If the controls fail, a steering ring must be stopped mechanically 170 degrees either side of straight ahead. Design the piece on the ring that does it.

The ring is steel, 31 mm thick, with a flat top 9 mm below a fixed plate. It may be recessed up to 5 mm and drilled at radius 137 mm. A block on the plate hangs 8 mm into the gap, at the same radius and exactly opposite your piece when the wheel points straight ahead. The block is 24 mm long radially, and its two flanks are planes through the steering axis, 5 degrees either side of its middle. Between radius 120 and 155 mm the ring is free at this spot.

Contact happens at creep speed, 8 degrees a second at most, with up to 2,100 N m behind it. Grease and dust. 200 pieces a year.

2,100 N m at 137 mm is 15.3 kN, too much to leave to one screw in shear. So the piece is let 5 mm into the ring and the pocket's wall takes the push; a countersunk M8 screw keeps it seated.

The angles follow from the stop. From opposite to contact is 170 degrees, which leaves 10 for the two half-widths. The block uses 5, so this piece gets 5 as well. Its flanks also point at the steering axis, so both meet flat on flat. That makes it 22 mm wide inside and 26 mm outside, over 24 mm radially.

It is 13 mm high: 5 in the ring and 8 above, 1 mm clear of the plate. Overlap with the block is 7 mm. Over the 16 mm of flat between the 4 mm corner radii, pressure is 15,300 / 112 = 137 MPa. On the 5 mm pocket wall it is 15,300 / 80 = 191 MPa. S355 takes both unhardened. The corner radii let an end mill cut the matching pocket.

The part in CadQuery (millimetres):

```python
"""Stop dog. Origin: middle of its underside, 137 mm from the steering axis and 5 mm below the ring's top; x points away from the axis."""

import math
import cadquery as cq

STOP_TURN = 170
CLEAR = {4: 4.5, 6: 6.6, 8: 9, 10: 11, 12: 13.5, 16: 17.5}
SUNK_HEAD = 2.24  # ISO 10642: head diameter over thread diameter
STOP_R = 137
STOP_DEPTH = 24
STOP_CORNER = 4
STOP_REACH = 8
DOG_SUNK = 5


def stop_corners():
    """The plan of the stop block and of the dog; x is radial, and the flanks point at the steering axis."""
    lean, h = math.radians((180 - STOP_TURN) / 2), STOP_DEPTH / 2
    half = lambda x: (STOP_R + x) * math.tan(lean)
    return [(-h, -half(-h)), (h, -half(h)), (h, half(h)), (-h, half(-h))]


DOG_T = DOG_SUNK + STOP_REACH

result = (
    cq.Workplane("XY")
    .polyline(stop_corners())
    .close()
    .extrude(DOG_T)
    .edges("|Z")
    .fillet(STOP_CORNER)
    .faces(">Z")
    .workplane(origin=(0, 0, DOG_T))
    .cskHole(CLEAR[8], SUNK_HEAD * 8, 90)
)
```
